The last gear of an endlessly turning servo is also its output shaft: a 10-tooth nylon pinion (module 0.65, 25 degrees, 8.125 mm over tips), 11.375 mm away and 5 mm tall from height zero, drives it at 2.5:1, and a horn with the standard 25-tooth, 5.9 mm spline sits on it from 12.8 mm up, its 3.3 mm deep socket resting on the shaft's end. Two 6 x 10 x 3 mm ball bearings support it, one at 0 to 3 mm whose inner ring sits on a fixed journal, and one at 8.6 to 11.6 mm whose outer ring is held by the case; a 15.1 mm wheel on the pinion's axis passes between 5.0 and 8.3 mm. A 2.6 x 10 mm screw holds the horn through a 1 mm floor, stall torque is 0.67 N m, a wheel pulls sideways with 10 N at 29.3 mm, and 20,000 a year are required.

Gear, shaft and spline are moulded as one piece, so no joint has to carry the 0.67 N m. PBT-GF30 is stiff and takes up little moisture, which keeps the bearing seat and spline to size.

The 25 teeth carry 0.67 / 0.008125 = 82 N over a 4.6 mm face. The lower bearing presses into a 9.98 mm seat within that face, close to the load. About 2.2 mm of plastic remains between seat and tooth roots, so the press is kept light.

Above the gear, a 7 mm shoulder faces the upper bearing's inner ring with 0.15 mm of float. The 5.98 mm journal is a push fit, so the case closes without force. Torsion at the spline's 5.4 mm root, bored 2.2 mm for the screw, is 670 / 30 = 22 MPa.

There is no stop tab, so it turns without end. The gates lie in wells across the shaft's nose, and the horn seats on the lands between them.

The part in CadQuery (millimetres):

```python
"""Output gear. It has no stop tab and no socket for a position sensor, so it turns without end."""

import math
import cadquery as cq

DRAFT = 0.5
STEP_DRAFT = 1.0
WALL = 1.0
ROOF = 1.0
LEAD_IN = 0.3
INSIDE_R = 0.3
DECK_Z = 23.0
DOME_Z = 36.6
EDGE_R = 0.5
OUT_SPAN = 11.375
STAGE_4 = (0.65, 10, 25, 0.25, 25, OUT_SPAN)
BACKLASH, TIP_CLEARANCE = 0.07, 0.25  # taken off the wheels; in modules
G1_FACE = 1.2
G2_FACE = 1.5
G4_FACE = 4.6
DECK_GAP = 0.3
G1_GAP = 0.55
G2_GAP = 0.45
G1_Z = DECK_Z + DECK_GAP
G2_Z = G1_Z + G1_FACE + G1_GAP
G4_Z = G2_Z + G2_FACE + G2_GAP
G4_CORE_D = 3.4
GATES = 3
GATE_WELL_D = 1.1
BEARING_W = 3.0
BEARING_Z = DOME_Z - ROOF
OUTER_RING_D = 8.8
BEARING_RELIEF = 0.2
LOW_BEARING_SEAT = 9.98
JOURNAL_D = 5.98
SHAFT_FLOAT = 0.15
SHOULDER_D = 7.0
SPLINE_TEETH = 25
SPLINE_OD = 5.9
SPLINE_ROOT = 5.4
SPLINE_Z = 39.2
SHAFT_TOP = 43.1
SPLINE_NOSE = 0.6
SPLINE_CORE_D = 5.3
HORN_SCREW_D = 2.6
HORN_SCREW_PILOT = 2.2


def lean(height, angle=DRAFT):
    """How far a drafted wall leans over a height."""
    return height * math.tan(math.radians(angle))


def level(z):
    return cq.Workplane("XY", origin=(0, 0, z))


def polar(r, angle):
    return (r * math.cos(angle), r * math.sin(angle))


def involute(angle):
    return math.tan(angle) - angle


def gear_outline(module, teeth, pressure_angle, thickness, tip_r, root_r):
    """Involute teeth, so thick on the pitch circle; each root is one round, tangent to both flanks. One tooth points along +x."""
    alpha, step = math.radians(pressure_angle), 2 * math.pi / teeth
    base_r = module * teeth / 2 * math.cos(alpha)

    def roll(r):
        return math.acos(min(base_r / r, 1))

    def half(r):
        return thickness / (module * teeth) + involute(alpha) - involute(roll(r))

    foot_r = root_r
    for _ in range(30):  # where the round leaves the flank
        gap = step / 2 - half(foot_r)
        foot_r += root_r - foot_r * (math.cos(roll(foot_r)) - math.sin(gap)) / math.cos(gap + roll(foot_r))
    start_r = max(base_r, foot_r)
    radii = [start_r + (tip_r - start_r) * k for k in (0, 0.05, 0.2, 0.4, 0.6, 0.8, 1)]
    outline = cq.Workplane("XY").moveTo(*polar(foot_r, -half(start_r)))
    for at in (k * step for k in range(teeth)):
        if start_r > foot_r:
            outline = outline.lineTo(*polar(start_r, at - half(start_r)))
        outline = (
            outline
            .spline([polar(r, at - half(r)) for r in radii],
                    tangents=[polar(1, at - half(r) + roll(r)) for r in (start_r, tip_r)])
            .threePointArc(polar(tip_r, at), polar(tip_r, at + half(tip_r)))
            .spline([polar(r, at + half(r)) for r in reversed(radii)],
                    tangents=[polar(-1, at + half(r) - roll(r)) for r in (tip_r, start_r)])
        )
        if start_r > foot_r:
            outline = outline.lineTo(*polar(foot_r, at + half(start_r)))
        outline = outline.threePointArc(polar(root_r, at + step / 2), polar(foot_r, at + step - half(start_r)))
    return outline.close()


def pinion_tip_r(stage):
    return stage[0] * (stage[1] / 2 + stage[3] + 1)


def wheel_tip_r(stage):
    """The teeth work two modules deep."""
    return stage[5] - pinion_tip_r(stage) + 2 * stage[0]


def pinion_tooth(stage):
    return stage[0] * (math.pi / 2 + 2 * stage[3] * math.tan(math.radians(stage[4])))


def wheel_outline(stage):
    """The wheel's teeth fill the pinion's gaps at the centre distance, less the backlash."""
    module, pinion_teeth, teeth, _, pressure_angle, centres = stage
    alpha, across = math.radians(pressure_angle), module * (pinion_teeth + teeth)
    working = math.acos(across / 2 * math.cos(alpha) / centres)
    thickness = math.pi * module - pinion_tooth(stage) + across * (involute(working) - involute(alpha)) - BACKLASH
    return gear_outline(module, teeth, pressure_angle, thickness, wheel_tip_r(stage), centres - pinion_tip_r(stage) - TIP_CLEARANCE * module)


def spline_points(play=0.0):
    """Corners of the 25T serration, with so much play on the diameter."""
    step = 2 * math.pi / SPLINE_TEETH
    corners = ((SPLINE_ROOT, -0.42), (SPLINE_OD, -0.1), (SPLINE_OD, 0.1), (SPLINE_ROOT, 0.42))
    return [polar((d + play) / 2, (k + part) * step) for k in range(SPLINE_TEETH) for d, part in corners]


def turned(points):
    """A profile of (radius, height) points, revolved about the z axis."""
    return cq.Workplane("XZ").polyline(points).close().revolve(360, (0, 0, 0), (0, 1, 0))


def around(tool, count):
    """Copies of a tool, evenly spaced about the z axis."""
    return cq.Workplane("XY").polarArray(0, 0, 360, count).eachpoint(lambda loc: tool.val().moved(loc))


def bearing_room(seat_d):
    """The hollow for an outer ring, open downward at z = 0: a lead-in, a full seat, and a shoulder that touches that ring only."""
    seat_r = seat_d / 2
    return turned([
        (0, 0), (seat_r + LEAD_IN, 0), (seat_r, LEAD_IN), (seat_r, BEARING_W), (OUTER_RING_D / 2, BEARING_W),
        (OUTER_RING_D / 2 - BEARING_RELIEF, BEARING_W + BEARING_RELIEF), (0, BEARING_W + BEARING_RELIEF),
    ])


shoulder, spline, top = BEARING_Z - SHAFT_FLOAT - G4_Z, SPLINE_Z - G4_Z, SHAFT_TOP - G4_Z
journal_r, spline_r, core_r, nose = JOURNAL_D / 2, SPLINE_OD / 2, SPLINE_CORE_D / 2, top - SPLINE_NOSE
floor, core_top = BEARING_W + BEARING_RELIEF, shoulder - WALL
seat = bearing_room(LOW_BEARING_SEAT)

# shoulder, upper bearing's journal with its lead-in, spline and nose
shaft = turned([
    (0, G4_FACE), (SHOULDER_D / 2 + INSIDE_R, G4_FACE),
    (SHOULDER_D / 2 + lean(shoulder - G4_FACE, STEP_DRAFT), G4_FACE + INSIDE_R),
    (SHOULDER_D / 2, shoulder), (journal_r, shoulder), (journal_r, spline - LEAD_IN), (spline_r, spline), (spline_r, nose),
    (core_r, nose), (core_r, top - LEAD_IN), (core_r - LEAD_IN, top), (0, top),
])

# the grooves of the spline
groove = (
    level(spline)
    .polyline([polar(SPLINE_OD, math.pi / SPLINE_TEETH), *spline_points()[5:1:-1]])
    .close()
    .extrude(nose - spline)
)

# gate wells across the nose; the horn seats on the lands between them
gate_well = level(nose).box(SPLINE_OD, GATE_WELL_D, SPLINE_NOSE, centered=(False, True, False))

# core, and the horn screw's pilot
core = turned([
    (0, 0), (G4_CORE_D / 2 + EDGE_R, 0), (G4_CORE_D / 2 + EDGE_R, floor), (G4_CORE_D / 2, floor + EDGE_R),
    (G4_CORE_D / 2 - lean(core_top, STEP_DRAFT), core_top), (HORN_SCREW_PILOT / 2, shoulder),
    (HORN_SCREW_PILOT / 2, top - LEAD_IN), (HORN_SCREW_D / 2, top), (0, top),
])

result = (
    wheel_outline(STAGE_4)
    .extrude(G4_FACE)
    .union(shaft)
    .cut(around(groove, SPLINE_TEETH))
    .cut(around(gate_well, GATES))
    .cut(seat)
    .cut(core)
)
```
